This gear passes a motor's torque to the centre gear of a hollow reducer in a robot's base. Heights run upward from the lower end of the motor's pinion, which has 26 teeth of module 2, is 22 mm wide and stands 112 mm from the gear's axis. The centre gear comes from below: a 110 mm pilot whose face lies at 2 mm, with six M5 threads on a 94 mm circle. A ball bearing of 75 × 95 × 10 mm steadies the top, from 26 to 36 mm, and the load on it doesn't turn with the gear. A fixed 60 mm tube passes through the middle. The room is 186 mm across and ends at 23 mm, or at 26 mm within 60 mm of the axis. It runs in grease at up to 1,260 rpm and 95 N·m. We build 1,000 a year.

The centre distance and the pinion fix 86 teeth, which makes the gear 176 mm across and leaves 5 mm to the wall. The tooth force is 95 / 0.086 = 1,100 N. On a 20 mm face that bends the tooth with about 1,100 / (20 × 2 × 0.44) = 63 MPa, so strength is no issue. Wear over years of reversing is, hence 16MnCr5, turned, hobbed and case-hardened.

The load stands still while the gear turns, so a loose inner ring would creep. The journal is therefore ground to 75.02 mm for a press fit, up to a shoulder at 26 mm. A 2 mm deep recess takes the centre gear's pilot, and six plain holes pass its screws. Their heads end at 25 mm, 1 mm under the roof.

The 64 mm bore clears the tube by 2 mm all round. Where the hub rises from the gear's face, a 1.5 mm bevel replaces the sharp corner, which could crack in the quench.

The model, in CadQuery:

```python
"""J1 gear."""

import math
import cadquery as cq

LEAD_IN = 0.5  # chamfer on bores, spigots and shaft ends
JOURNAL_TIGHT = 0.02  # added to the m5 journal that a ball bearing is pressed onto
BACKLASH = 0.06
ROOT_RELIEF = 1.5  # bevel in the inside corners of gears, against cracks in the quench
CLEAR = {3: 3.4, 4: 4.5, 5: 5.5, 6: 6.6, 8: 9, 10: 11, 12: 13.5, 16: 18}


def polar(radius, angle):
    return radius * math.cos(math.radians(angle)), radius * math.sin(math.radians(angle))


def circle_of(pcd, count, start=None):
    return tuple(polar(pcd / 2, (180 / count if start is None else start) + 360 * k / count) for k in range(count))


RING_BEARING = (75, 95, 10)  # 6815-2RS
J1_MODULE = 2
J1_TEETH = 86
J1_GEAR_Z, J1_GEAR_T, J1_BEARING_Z = 254, 20, 280
J1_JOURNAL = RING_BEARING[0] + JOURNAL_TIGHT
J1_HUB_D, J1_HUB_L, J1_HUB_BORE, J1_HUB_BOLTS = 110, 2, 64, circle_of(94, 6)


def turned(profile):
    """A body of revolution about z, from (radius, z) corners."""
    return cq.Workplane("XZ").polyline(profile).close().revolve(360, (0, 0, 0), (0, 1, 0))


def broken(profile, size=LEAD_IN):
    """An anticlockwise (radius, z) profile with a chamfer on each square outside corner."""
    out = []
    for a, b, c in zip([profile[-1], *profile], profile, [*profile[1:], profile[0]]):
        come = (cq.Vector(*b) - cq.Vector(*a)).normalized()
        go = (cq.Vector(*c) - cq.Vector(*b)).normalized()
        square = b[0] > 0 and come.cross(go).z > 0.999
        out += [(b[0] - come.x * size, b[1] - come.y * size), (b[0] + go.x * size, b[1] + go.y * size)] if square else [b]
    return out


def tooth_gaps(module, teeth, z0, z1):
    """The gaps between involute teeth of 20 degrees, with a tooth on +x."""
    pitch_r = module * teeth / 2
    base, root, beyond = pitch_r * math.cos(math.radians(20)), pitch_r - 1.25 * module, pitch_r + 1.2 * module

    def unwound(r):
        a = math.acos(min(base / r, 1))
        return math.degrees(math.tan(a) - a)

    def half_gap(r):
        return 90 / teeth + math.degrees(BACKLASH / 2 / pitch_r) - unwound(pitch_r) + unwound(r)

    flank = [(r, half_gap(r)) for r in (root + 0.45 * module, pitch_r, beyond)]
    foot = flank[0][1] - math.degrees(0.15 * module / root)
    one, other = ([polar(r, side * a) for r, a in flank] for side in (1, -1))
    gap = (
        cq.Workplane("XY", origin=(0, 0, z0 - 1))
        .moveTo(*one[0])
        .threePointArc(one[1], one[2])
        .lineTo(*other[2])
        .threePointArc(other[1], other[0])
        .lineTo(*polar(root, -foot))
        .lineTo(*polar(root, foot))
        .close()
        .extrude(z1 - z0 + 2)
        .val()
    )
    return cq.Workplane("XY").polarArray(0, 180 / teeth, 360, teeth).eachpoint(lambda loc: gap.moved(loc))


def tip_r(module, teeth):
    return module * (teeth + 2) / 2


def j1_gear_profile():
    r, seat, journal = tip_r(J1_MODULE, J1_TEETH), J1_BEARING_Z - J1_GEAR_Z, J1_JOURNAL / 2
    top = seat + RING_BEARING[2]
    return broken([
        (J1_HUB_BORE / 2, J1_HUB_L),
        (J1_HUB_D / 2, J1_HUB_L),
        (J1_HUB_D / 2, 0),
        (r, 0),
        (r, J1_GEAR_T),
        (journal + 3 + ROOT_RELIEF, J1_GEAR_T),
        (journal + 3, J1_GEAR_T + ROOT_RELIEF),
        (journal + 3, seat),
        (journal, seat),
        (journal, top),
        (J1_HUB_BORE / 2, top),
    ])


gear = turned(j1_gear_profile()).cut(tooth_gaps(J1_MODULE, J1_TEETH, 0, J1_GEAR_T))
bolt_holes = (
    cq.Workplane("XY")
    .pushPoints(J1_HUB_BOLTS)
    .circle(CLEAR[5] / 2)
    .extrude(J1_GEAR_T)
)

result = gear.cut(bolt_holes)
```
